- Visible transition between a robot's shoulders and its round neck ring; it also centres the two shoulder halves at the top. 50 a year.
- Datum: neck axis and floor, in mm. Angles count from straight ahead toward the robot's left.
- Above: a fixed ring, 200 across, underside at z 1204.
- Below: a shoulder cover of two formed halves with a 176 hole. Its crown is near z 1194 at the axis, falls 3.5° rearward and is curved across at 860 radius. Three screws of its own hold each half.
- Three M4 posts end at z 1192, at radius 75 and at 80°, 200° and 320°. Screws come down through the ring's hollow legs, which end at z 1198.
- Inside: a belt pulley reaches 80 from the axis. Below z 1179 a servo bracket with its screw heads reaches 110.
- Load: the head's stop puts 2.5 N m into the ring. Painted white, wiped daily.

The underside must follow a sloping, curved crown that differs all the way round, while the top is a flat circle. At 50 a year I sinter that in PA12, smooth it and paint it.

The outside flares from the 200 mm ring down to the crown. Its underside is the crown's own surface with 0.2 mm of clearance, so the joint looks tight.

A 175 mm spigot drops into the 176 mm hole and centres both shoulder halves: they can shift only 0.5 mm forward, back or inward. It can't keep them from parting, as each half can slide off it outward; their own screws do that. Its wall is 2.5 mm, which leaves a 170 mm bore and about 5 mm round the pulley. It ends at z 1182, above the servo bracket.

Three 6 mm pads fill the gap between the posts and the ring's legs, so the screws clamp solid material. The stop's 2.5 N m comes to about 11 N at each post.

CAD program (CadQuery, mm):

```python
"""Neck seat."""

import cadquery as cq
from math import cos, hypot, radians, sin, tan

RING_Z = 1204
NECK_R = 100
LEAN = 17.5
FACE = cq.Plane((196, 0, 967), (0, 1, 0), (cos(radians(LEAN)), 0, sin(radians(LEAN))))  # at the centre of the screen in the shoulder cover's front
BEZEL_HALF = 152
BEZEL_FOOT = -307
SIDE_TAPER, CHIN_SLOPE, CHIN_DRAFT, CHIN_R = 9.6, 36.5, 2, 54
CROWN_Z, CROWN_R, CROWN_FALL, CROWN_EDGE = 1194, 860, 3.5, 11
BACK_X, BACK_LEAN, BACK_R, BACK_EDGE = -110, 9, 160, 36
SEAM_DRAFT = 1.5  # the crown and the back meet the middle seam at this angle
PLATE_T = 6
NECK_PLATE_Z = 1126
NECK_TOP = NECK_PLATE_Z + PLATE_T
NECK_HOLE_R, NECK_POST_R, NECK_POST_ANGLE, NECK_POST_L = 88, 75, 80, 60


def ring(diameter, count, start=0):
    return [(diameter / 2 * cos(radians(start + 360 * k / count)), diameter / 2 * sin(radians(start + 360 * k / count))) for k in range(count)]


def saddle_form(inset=0.0):
    """The shoulder cover's left half as a solid, from its screen to its back."""
    taper, slope, draft = (tan(radians(a)) for a in (SIDE_TAPER, CHIN_SLOPE, CHIN_DRAFT))
    half, foot = BEZEL_HALF - inset * hypot(1, taper), BEZEL_FOOT + inset * hypot(1, slope)
    run = FACE.toWorldCoords((-taper, -slope - taper * draft, -1)) - FACE.origin
    shift = sin(radians(SEAM_DRAFT))

    chin = (half, foot + half * draft, 0)
    points = [(-100, foot - 100 * draft, 0), chin, (half, 900, 0), (-100, 900, 0)]
    outline = cq.Face.makeFromWires(cq.Wire.makePolygon([cq.Vector(*p) for p in points], close=True))
    corner = cq.selectors.NearestToPointSelector(chin).filter(outline.Vertices())
    front = outline.fillet2D(CHIN_R - inset, corner).moved(FACE.location)
    body = cq.Workplane(obj=cq.Solid.extrudeLinear(front, run.normalized() * 700))

    fall = radians(CROWN_FALL)
    crown = (
        cq.Workplane(cq.Plane((0, 0, CROWN_Z), (0, 1, 0), (cos(fall), 0, sin(fall))))
        .workplane(offset=-450)
        .center(-CROWN_R * shift, -CROWN_R)
        .circle(CROWN_R - inset)
        .extrude(900)
    )

    lean = radians(BACK_LEAN)
    r = BACK_R - inset
    back = (
        cq.Workplane(cq.Plane((BACK_X, 0, CROWN_Z), (cos(lean), 0, -sin(lean)), (sin(lean), 0, cos(lean))))
        .workplane(offset=-1000)
        .center(BACK_R, -BACK_R * shift)
        .moveTo(500, r)
        .lineTo(0, r)
        .threePointArc((-r, 0), (0, -r))
        .lineTo(500, -r)
        .close()
        .extrude(2000)
    )

    left = cq.Workplane("XY").box(4000, 2000, 6000, centered=(True, False, True))
    return (
        body.intersect(crown)
        .intersect(back)
        .intersect(left)
        .edges()
        .filter(lambda e: e.Length() > 400 and e.Center().x < -100 and e.Center().y > 20)
        .fillet(BACK_EDGE - inset)
        .faces(">Z")
        .edges()
        .filter(lambda e: e.Center().x < 100 and e.Center().y > 1)
        .fillet(CROWN_EDGE - inset)
    )


NECK_POSTS = ring(2 * NECK_POST_R, 3, NECK_POST_ANGLE)
SEAT_Z = NECK_TOP + NECK_POST_L


def make_neck_seat():
    """The cone between the shoulders and the ring; its spigot centres both halves of the shoulder cover."""
    saddle = saddle_form(-0.2)
    cone = (
        cq.Workplane("XY", origin=(10, 0, RING_Z - 34))
        .ellipse(NECK_R + 14, NECK_R + 13)
        .workplane(offset=34)
        .center(-10, 0)
        .circle(NECK_R)
        .loft()
    )
    spigot = cq.Workplane("XY", origin=(0, 0, RING_Z - 22)).circle(NECK_HOLE_R - 0.5).extrude(22)
    opening = cq.Workplane("XY", origin=(0, 0, RING_Z)).circle(NECK_HOLE_R - 3).extrude(-30)
    lugs = (
        cq.Workplane("XY", origin=(0, 0, SEAT_Z))
        .polarArray(NECK_POST_R + 1, NECK_POST_ANGLE, 360, 3)
        .rect(20, 16)
        .extrude(6)
        .edges("|Z")
        .fillet(3)
    )
    holes = cq.Workplane("XY", origin=(0, 0, SEAT_Z)).pushPoints(NECK_POSTS).circle(4.5 / 2).extrude(6)
    return (
        cone.cut(saddle)
        .cut(saddle.mirror("XZ"))
        .union(spigot)
        .cut(opening)
        .union(lugs.cut(holes))
    )


result = make_neck_seat()
```
